- Datum: centre plane x = 0; y = 0 on the axes of two standoffs, rearward positive; z = 0 on the flange they stand on.
- The part sits in a racing quadcopter's nose. It holds the pilot's camera, keeps a recording camera down and carries an LED board.
- Standoffs: at x = ±19, hexagons 5 mm across flats, 23 mm high. A roof board is screwed onto their tops afterwards.
- Pilot's camera: 19 mm wide, 14 high, back 5 mm behind its pivot; M2 threads in its sides. Pivot at y = -22.2, z = 28.2. Set by hand from 25 to 40° up; a knock must never drop it below 20°.
- Recording camera: its top face falls rearward at 37.5°, from y = -40.4, z = 29.4 to y = -11.9, z = 7.5. It lifts with 7 N.
- LED board: underside through y = -6.7, z = 31.8, falling rearward at 22°; two screws at x = ±12.25, y = -12.3.
- Lens hood: foam stuck inside the sloping nose, in front of the cheeks' tops. Its back face rises rearward at 52.5°, through y = -26.5, z = 34.5.
- Crashes are routine. 2,000 a year.

Hard polyurethane suits a part that is knocked often and must grip a camera by friction: its cheeks give a little when the pivot screws squeeze them.

Two 5 mm cheeks stand 19 mm apart at the pivot. Their tops are cut to the LED board's slope and their undersides to the recording camera's top, with 0.1 mm to spare, so the same walls carry one and hold down the other. A low web joins them to two sleeves that slide over the standoffs. The bores taper from 6.25 to 5.85 mm, close on the hexagon's 5.8 mm corners only at the top. The sleeves are as high as the standoffs, so the roof board keeps the bracket down.

A 4.5 mm rib between the cheeks meets the camera's back flat at 22.5° and stops it there.

All of this draws vertically from a two-plate mould. The cross holes for the pivot and the slanted pilot holes would need slides, so they are drilled afterwards in one jig.

The part in CadQuery (millimetres):

```python
"""Camera bracket. Slides over the front standoffs; it pivots the pilot's camera, keeps the recording camera down and carries the LED board, here called the brow board.

The brief's datum lies at y = -41, z = 43 in this program.
"""

import math
import cadquery as cq

DRAFT = 1  # degrees: of moulded walls
STRAP_T = 1
BATTERY_H = 35
PAD_T = 2
PLATE_T = 3
Z_PLATE = STRAP_T + BATTERY_H + PAD_T
Z_ARM = Z_PLATE + PLATE_T
FLANGE_T = 2
STANDOFF_L = 23
STANDOFF_D = 5.8
Z_FLANGE = Z_ARM + FLANGE_T
FRONT_STANDOFF = (19, -41)
WALL = 1.5
Z_RIM = Z_PLATE + 1
NOSE_Y = -109
NOSE_SLOPE = 52.5
NOSE = cq.Plane((0, NOSE_Y, Z_RIM), (1, 0, 0), (0, -math.sin(math.radians(NOSE_SLOPE)), math.cos(math.radians(NOSE_SLOPE))))


def on_nose(x, up, out=0):
    """A point on the sloping nose: across, up the slope, and out of it."""
    return NOSE.toWorldCoords((x, up, out)).toTuple()


SHELL_GAP = 0.4
SMALL_PILOT_D = 1.8
CUBE_W = 38
CUBE_UP = 24.3
CUBE_GAP = 0.2
CAMERA_W = 19
CAMERA_BACK = 5
CAMERA_PIVOT = (0, -63.2, Z_ARM + 30.2)
HOOD_T = 8
CHEEK_T, CHEEK_FRONT_Y, WEB_Y, WEB_T, WEB_H, SLEEVE_D, PIVOT_HOLE = 5, -67.5, -46.6, 2.4, 10, 9, 2.1
LOWEST_TILT, STOP_T, STOP_SPAN = 22.5, 4.5, (-8, -2)  # the camera's back comes to lie on a rib, over this span below its axis
BROW_SLOPE = 22
BROW_AT = (0, -47.7, Z_ARM + 33.8)
BROW = cq.Plane(BROW_AT, (1, 0, 0), (0, math.sin(math.radians(BROW_SLOPE)), math.cos(math.radians(BROW_SLOPE))))
BROW_SCREW, BROW_PILOT_L = (12.25, -6), 7
SLOPE = math.tan(math.radians(DRAFT))
BEYOND = 200  # larger than the part, for trimming it along a plane


def pair(point):
    """A point and its mirror image on the other side."""
    return [tuple(point), (-point[0], *point[1:])]


def tapered(d, height):
    """A pair of bosses or core pins with draft on the front standoffs, d at their feet."""
    cone = cq.Solid.makeCone(d / 2, d / 2 - height * SLOPE / 2, height)
    return (
        cq.Workplane("XY", origin=(0, 0, Z_FLANGE))
        .pushPoints(pair(FRONT_STANDOFF))
        .eachpoint(lambda loc: cone.moved(loc), True)
    )


CUBE_FLOOR = CUBE_UP - CUBE_W / 2 - CUBE_GAP / 2
CUBE_TOP = cq.Plane(on_nose(0, CUBE_FLOOR + CUBE_W + CUBE_GAP), (1, 0, 0), NOSE.yDir.toTuple())


def bracket_blank():
    """Cheeks, web and stop of the camera bracket, drawn up from the flange; their undersides are cut afterwards."""
    inner = CAMERA_W / 2 - (CAMERA_PIVOT[2] - Z_FLANGE) * SLOPE / 2
    width = CHEEK_T + (CAMERA_PIVOT[2] - Z_FLANGE) * SLOPE
    back_y = WEB_Y + WEB_T / 2
    flange = cq.Plane((0, 0, Z_FLANGE), (1, 0, 0), (0, 0, 1))

    cheeks = (
        cq.Workplane(flange)
        .pushPoints(pair((inner + width / 2, (CHEEK_FRONT_Y + back_y) / 2)))
        .rect(width, back_y - CHEEK_FRONT_Y)
        .extrude(45, taper=DRAFT / 2)
        .cut(cq.Workplane(BROW).rect(BEYOND, BEYOND).extrude(BEYOND))
        .cut(cq.Workplane(NOSE).workplane(offset=-WALL - HOOD_T - SHELL_GAP).rect(BEYOND, BEYOND).extrude(BEYOND))
    )

    web = (
        cq.Workplane(flange)
        .pushPoints([(0, WEB_Y - 0.2)])
        .rect(2 * inner + 2, WEB_T)
        .extrude(WEB_H, taper=DRAFT)
    )
    web_end = (
        cq.Workplane(flange)
        .polyline([
            (inner + 3, WEB_Y - 2),
            (FRONT_STANDOFF[0], WEB_Y - 1),
            (FRONT_STANDOFF[0] + 1, WEB_Y + 3),
            (FRONT_STANDOFF[0] - 3.5, WEB_Y + 5),
            (inner + 3, WEB_Y),
        ])
        .close()
        .extrude(WEB_H, taper=DRAFT)
    )

    lowest = cq.Location(CAMERA_PIVOT) * cq.Location((0, 0, 0), (1, 0, 0), 90 - LOWEST_TILT)
    (_, low_y, low_z), (_, top_y, top_z) = ((lowest * cq.Location((0, up, -CAMERA_BACK))).toTuple()[0] for up in STOP_SPAN)
    spread = (top_z - Z_FLANGE) * SLOPE
    stop = (
        cq.Workplane("YZ")
        .polyline([
            (low_y - spread, Z_FLANGE),
            (low_y, low_z),
            (top_y, top_z),
            (low_y + STOP_T, top_z),
            (low_y + STOP_T + spread, Z_FLANGE),
        ])
        .close()
        .extrude(CAMERA_W / 2 + 1, both=True)
    )
    return cheeks.union(web).union(web_end).union(web_end.mirror("YZ")).union(stop)


pivot_hole = (
    cq.Workplane("YZ", origin=CAMERA_PIVOT)
    .circle(PIVOT_HOLE / 2)
    .extrude(CAMERA_W / 2 + CHEEK_T + 1, both=True)
)
brow_pilots = cq.Workplane(BROW).pushPoints(pair(BROW_SCREW)).circle(SMALL_PILOT_D / 2).extrude(-BROW_PILOT_L)

result = (
    bracket_blank()
    .cut(cq.Workplane(CUBE_TOP).rect(BEYOND, BEYOND).extrude(-BEYOND))
    .union(tapered(SLEEVE_D + 0.4, STANDOFF_L))
    .cut(tapered(STANDOFF_D + 0.45, STANDOFF_L))
    .cut(pivot_hole)
    .cut(brow_pilots)
)
```
